- Closes a hand hole in the hollow steel column or boom of a welding cell. Fitters reach through the hole to draw in a cable conduit, then close it.
- The hole is 220 mm across, in flat 12 mm plate.
- Around it are six M6 threads, evenly spaced on a 252 mm circle about the hole's centre.
- Two of the holes are in an upright wall, three in a top face about 3.8 m up.
- Carries only its own weight. It comes off rarely, and then one person on a ladder handles it.
- Grinding dust and weld spatter; indoors, no water.
- 300 a year.

The cover has to bridge a 220 mm hole and be light enough for one hand on a ladder.

A flat disc does it, laser-cut from 3 mm S355 and powder-coated. At 280 mm across it laps the plate by 30 mm all round and leaves 14 mm from screw centre to edge. It weighs π/4 × 280² × 3 × 7.85 × 10⁻⁶ = 1.45 kg.

Six 6.6 mm holes on the 252 mm circle take the M6 screws. Because they are evenly spaced and the disc is flat, it fits either face out and in any of six positions. There is no gasket: dust and spatter are kept out, and no water has to be.

The part in build123d (millimetres):

```python
"""Hand cover."""

import math
from functools import cache
from build123d import *

hand_cover_d = 280
hand_cover_t = 3
hand_pcd = 252
CLEAR = {3: 3.4, 4: 4.5, 5: 5.5, 6: 6.6, 8: 9, 10: 11, 12: 13.5, 16: 17.5, 20: 22}
ADD = Mode.ADD
CUT = Mode.SUBTRACT
XY = Plane.XY
sin, cos, tan = (lambda a, f=f: f(math.radians(a)) for f in (math.sin, math.cos, math.tan))


def bolt_circle(pcd, count, start=None):
    start = 180 / count if start is None else start
    return [(pcd / 2 * cos(start + 360 * k / count), pcd / 2 * sin(start + 360 * k / count)) for k in range(count)]


def rods(points, d, z0, z1, plane=XY, mode=ADD):
    with Locations(*[plane.location * Pos(*p, (z0 + z1) / 2) for p in points]):
        Cylinder(d / 2, z1 - z0, mode=mode)


def rod(d, z0, z1, plane=XY, mode=ADD):
    rods([(0, 0)], d, z0, z1, plane, mode)


def drill(points, d, depth, plane=XY):
    rods(points, d, -depth, 0, plane, CUT)


shifted = lambda points, dx, dy: [(x + dx, y + dy) for x, y in points]
hand_screws = lambda points: [q for at in points for q in shifted(bolt_circle(hand_pcd, 6), *at)]


@cache
def make_hand_cover():
    with BuildPart() as p:
        rod(hand_cover_d, 0, hand_cover_t)
        drill(hand_screws([(0, 0)]), CLEAR[6], hand_cover_t, XY.offset(hand_cover_t))
    return p.part


result = make_hand_cover()
```
